The upper hinge pin of a cabinet door stands in front of the shelf that must hold it. This piece bridges the distance. Datum: the hinge axis and the shelf's top face; "in" means toward the cabinet's middle.

- The shelf's edge is 23.5 mm behind the axis. It has M5 captive threads 33 mm in, at 47 and 63 mm behind the axis.
- A frame post fills the space from 17.5 mm in to 7.5 mm out, and from 11 to 36 mm behind the axis. The side wall starts 7.5 mm out.
- Near the front, 7 mm is free above the shelf's top face.
- The pin has a 5.92 mm spigot, 2 mm long, and is welded in from above. It takes up to 300 N sideways in any direction, 6.25 mm below the shelf's top face.
- It must come off, so that the door can be removed.
- One for a left door and one for a right door, 800 a year; damp and greasy.

The post stands between the pin and the threads, so the plate has to go round it. That makes an L: a foot across the front to the pin, and a leg 24 mm wide running back past the post. It clears the post by 3 mm in front and 3.5 mm at the side.

The load bends the leg edgewise. At the first of its two dowels the lever is 47 mm, so 300 N gives 14 N m. With the 4 mm hole taken off, a 3 mm plate has a section modulus of 287 mm³ there, and the stress is 49 MPa. The load also acts 7.75 mm below the plate's middle, which bends the foot flat: 300 × 7.75 / 20 mm³ = 116 MPa. Both stay below the 205 MPa yield of 304, and 3 mm fits well under the 7 mm of headroom.

The plate is laser-cut and flat, with a 6 mm hole for the spigot, two 5.5 mm holes for M5 screws and two holes reamed to 3.98 mm for the dowels. As it has no folds or countersinks, the same blank turned over serves the opposite door.

The screws alone don't keep the plate in place under the full load. They are only 16 mm apart and their middle is 64 mm from the pin, so 300 N puts 300 × 64 / 16 = 1.2 kN across each. An M5 screw clamps with about 4 kN, which at a friction of 0.15 holds 0.6 kN, and less with grease. With screws only, the plate turns by the 0.5 mm play of its holes, and the pin shifts by up to 0.5 × 64 / 16 = 2 mm. So the leg runs on 20 mm past the last screw and holds two stainless 4 x 8 mm dowels, 33 mm in and at 33 and 77 mm behind the axis. They are pressed in until they stand 3 mm out below and 2 mm above. They take at most 300 × 84 / 44 = 570 N each, which presses on the 1.5 mm shelf with 95 MPa. The shelf's designer is asked for a 4.1 mm hole under each dowel. That play lets the pin shift by only 0.1 × 64 / 44 = 0.15 mm, and the plate still lifts off.

The model, in FreeCAD:

```python
"""Hinge plate, as it lies for the right door.

x counts from the cabinet's middle and y backward from the door's face, so the hinge axis is at (261, 9).
z = 0 is the middle of the plate's thickness, and the shelf's top face is at z = -1.5.
"""

import math
import FreeCAD as App
import Part
from FreeCAD import Vector

PLATE = 3
CLEAR = {3: 3.4, 4: 4.5, 5: 5.5, 6: 6.6, 8: 9}  # ISO 273 medium
DOOR_PIVOT = (261, 9)
HINGE_PIN = 6
HINGE_SCREWS = [(228, 56), (228, 72)]
HINGE_DOWEL, HINGE_DOWELS = 4, [(228, 42), (228, 86)]  # they keep the plate from turning on its screws
TIGHT = 0.02  # of pressed pins


def outline(corners):
    """A face through corners (u, v, radius)."""
    spots, ends = [Vector(u, v, 0) for u, v, _ in corners], []
    for k, (spot, corner) in enumerate(zip(spots, corners)):
        back, on = (spots[k - 1] - spot).normalize(), (spots[(k + 1) % len(spots)] - spot).normalize()
        radius, half = corner[2], back.getAngle(on) / 2
        leg = radius / math.tan(half)
        middle = spot + (back + on).normalize() * (radius / math.sin(half) - radius)
        ends.append((spot + back * leg, middle, spot + on * leg))
    edges = []
    for k, (first, middle, last) in enumerate(ends):
        edges.append(Part.LineSegment(ends[k - 1][2], first).toShape())
        edges.append(Part.Arc(first, middle, last).toShape())
    return Part.Face(Part.Wire(edges))


def hole(spot, radius):
    """A cylinder to cut through the plate at spot (x, y)."""
    return Part.makeCylinder(radius, PLATE + 2, Vector(spot[0], spot[1], -PLATE / 2 - 1))


# It carries the upper pin of a door
x, y = DOOR_PIVOT
(back, _), (_, last) = HINGE_SCREWS
face = outline([(back - 12, y - 4, 8), (x + 7, y - 7, 6), (x + 7, y + 8, 6), (back + 12, y + 8, 3), (back + 12, last + 20, 4), (back - 12, last + 20, 4)])
plate = face.translated(Vector(0, 0, -PLATE / 2)).extrude(Vector(0, 0, PLATE))
holes = [hole(spot, CLEAR[5] / 2) for spot in HINGE_SCREWS]
holes += [hole(spot, (HINGE_DOWEL - TIGHT) / 2) for spot in HINGE_DOWELS]  # reamed
holes.append(hole(DOOR_PIVOT, HINGE_PIN / 2))

result = plate.cut(holes)
Part.show(result)
```
